A camera on a laser head watches the hot spot through a port in the head's side, and this part turns its view through 90° and carries it. The port is 16 mm wide in a flat vertical face, ringed by an O-ring of 24 mm mean diameter, with M4 threads 28 mm to each side, 2 and 42 mm below its axis. The camera's lens stands upright 60 mm from that face, on a seat 32 mm above the port's axis, with a spigot 24 mm across and 11.5 mm long under a 36 mm shoulder. Lens and camera weigh 0.46 kg. Between them goes a 16 mm rod mirror, its 45° face centred 10 mm above its foot, with a slot for a 3 mm pin 3 mm above the foot. The slot is 2.5 mm deep, open at the foot, and on the right as one faces the port. No dust may enter. We need 150 a year.

Two bores must cross at a right angle on the mirror's face, so the housing is milled from one 6061 billet and anodised.

A 14 mm bore runs in from the port and meets a vertical 16 mm bore at 60 mm. That bore ends 10 mm below the port's axis, so the mirror rests on its floor at the right height, and a cross hole for the 3 mm pin keeps it from turning. The pin can't keep it from lifting, so the mirror is glued in. At the top a 24 mm seat, 12 mm deep, takes the lens's spigot. An O-ring groove round it keeps dust out, and an M5 set screw from the end holds the lens. The screw's hole opens into the seat inside the ring, so its thread gets sealant. The pin's hole opens into the mirror's bore, so the pin is pressed in and shuts it.

The body is 44 mm wide. Its 8 mm flange spreads to 68 mm, so the M4 heads clear the body by 2.5 mm. The sloping underside removes a corner where no bore runs and saves 0.15 kg.

The model, in FreeCAD:

```python
"""Prism housing. The port's axis meets the head's face at (45, 0, -42); x runs out from that face, and z up to the lens."""

import FreeCAD as App
import Part
from FreeCAD import Vector

LEAD = 0.5                  # lead-in chamfer
CLEARANCE = {3: 3.4, 4: 4.5, 4.2: 4.8, 5: 5.5, 6: 6.6, 8: 9, 10: 11, 12: 13.5, 16: 17.5}
RING_CORD, RING_GROOVE = 2, 2.8
RING_SQUEEZE = 0.4
BLOCK_W = 90
LENS_RING = 30
CELL_PIN, CELL_PIN_Z = (3, 16), 3  # clocks an optic by a slot in its mount
VIEW_Z, VIEW_D, VIEW_X = -42, 16, 105
LENS_SEAT_D, LENS_SEAT_H, VIEW_FLOOR = 24, 12, VIEW_Z - 10
PRISM = [(BLOCK_W / 2, -10), (135, -10), (135, -45), (80, -92), (BLOCK_W / 2, -92)]
PRISM_R = 2
PRISM_HALF, PRISM_EAR, EAR_T = 22, 34, 8

PX = Vector(1, 0, 0)
NY = Vector(0, -1, 0)
PZ = Vector(0, 0, 1)

LEFT, TOP = PRISM[0]
RIGHT = PRISM[1][0]
BOTTOM = PRISM[-1][1]

# The prism's body, rounded at the corners away from the head
points = [Vector(x, -PRISM_HALF, z) for x, z in PRISM]
body = Part.Face(Part.makePolygon(points + points[:1])).extrude(Vector(0, 2 * PRISM_HALF, 0))
rounded = [e for e in body.Edges if e.BoundBox.YLength > PRISM_HALF and e.CenterOfMass.x > LEFT + 1]
body = body.makeFillet(PRISM_R, rounded)

ears = Part.makeBox(EAR_T, 2 * PRISM_EAR, TOP - BOTTOM, Vector(LEFT, -PRISM_EAR, BOTTOM))
housing = body.fuse(ears).removeSplitter()

# Bores, one inside the other, with a lead-in at the mouth
profile = [
    (0, TOP + 1),
    (LENS_SEAT_D / 2 + LEAD, TOP + 1),
    (LENS_SEAT_D / 2 + LEAD, TOP),
    (LENS_SEAT_D / 2, TOP - LEAD),
    (LENS_SEAT_D / 2, TOP - LENS_SEAT_H),
    (VIEW_D / 2, TOP - LENS_SEAT_H),
    (VIEW_D / 2, VIEW_FLOOR),
    (0, VIEW_FLOOR),
]
points = [Vector(VIEW_X + r, 0, z) for r, z in profile]
seat = Part.Face(Part.makePolygon(points + points[:1])).revolve(Vector(VIEW_X, 0, 0), PZ, 360)
housing = housing.cut(seat)

# The groove for an O-ring that seals on the lens face
groove_z = TOP - RING_CORD + RING_SQUEEZE
groove_h = TOP + 1 - groove_z
ring_groove = Part.makeCylinder((LENS_RING + RING_GROOVE) / 2, groove_h, Vector(VIEW_X, 0, groove_z)).cut(
    Part.makeCylinder((LENS_RING - RING_GROOVE) / 2, groove_h, Vector(VIEW_X, 0, groove_z)))
housing = housing.cut(ring_groove)

# Pin hole
pin_hole = Part.makeCylinder(CELL_PIN[0] / 2, CELL_PIN[1], Vector(VIEW_X, PRISM_HALF, VIEW_FLOOR + CELL_PIN_Z), NY)
housing = housing.cut(pin_hole)

# Port from the head's face to the view bore
port = Part.makeCylinder((VIEW_D - 2) / 2, VIEW_X - LEFT, Vector(LEFT, 0, VIEW_Z), PX)
housing = housing.cut(port)

# Lens screw
lens_screw = Part.makeCylinder(5 / 2, RIGHT - VIEW_X, Vector(VIEW_X, 0, TOP - LENS_SEAT_H / 2), PX)
housing = housing.cut(lens_screw)

# Clearance holes for the M4 screws through the ears
for y in (-28, 28):
    for z in (-44, -84):
        housing = housing.cut(Part.makeCylinder(CLEARANCE[4] / 2, EAR_T, Vector(LEFT, y, z), PX))

result = housing
Part.show(result)
```
